- Covers eight countersunk screw heads round a robot arm's link joint, and keeps splashes out of them.
- Seat: a cylinder of 110 mm, 13 mm wide, between a 114 mm shoulder and the next link's face, which is 114 or 116 mm across, depending on the place. A key slot, 6 mm wide, runs 10 mm into the seat from that end.
- The 116 mm face turns against the band, 0.5 mm beyond the seat's end. Behind it that link widens to 120 mm.
- The screws lie sunk below the seat, in the middle of its width.
- It is slipped on before the links are joined, and waits on the next link while the screws are driven.
- It must go over the 114 mm shoulder, or the 120 mm behind the 116 mm face, by hand, stay put without glue, and come off for service.
- Wiped with disinfectant; some stray UV-C.
- It turns with the link, with no other load.
- 150 a year.

A stretched ring holds itself, so the only real choice is how tight to make it. With a bore of 107.6 mm it sits on the 110 mm seat with 2.2 % of stretch. Passing the 114 mm shoulder takes 6 %, which a hand manages easily. Waiting on the 120 mm link takes 11.5 %: with a modulus of some 4 N/mm2 that is a pull of about 19 N in the ring, which a hand still manages.

EPDM stands disinfectants and weathers better than most rubbers. I cut the bands from extruded tube, 114 outside and 3.2 in the wall; no mould is needed. On its seat the band grows to about 116 mm, so it stands some 1 mm proud of the shoulder.

Its width is 12.8 mm, 0.2 less than the seat, so the links close metal to metal and never on rubber. Where the face is 116 mm, push the band home against the shoulder, which leaves 0.7 mm to the turning face. The key slot's end stays open to that gap. How well the band keeps out splashes has to be tested.

CAD program (CadQuery, mm):

```python
"""Large band."""

import cadquery as cq

neck = 114  # outlet, outside
band = (2, 13)  # the band's seat: depth, width
grip = band[1]
BAND_STRETCH = 0.021


def make_ring(bore, outside, z0, z1):
    return cq.Workplane("XY", origin=(0, 0, z0)).circle(outside / 2).circle(bore / 2).extrude(z1 - z0)


def band_wall(band, neck):
    """The band's bore is under its seat's size, so that it is stretched on."""
    return round(band[0] + BAND_STRETCH * neck / 2, 1)


result = make_ring(neck - 2 * band_wall(band, neck), neck, 0, grip - 0.2)
```
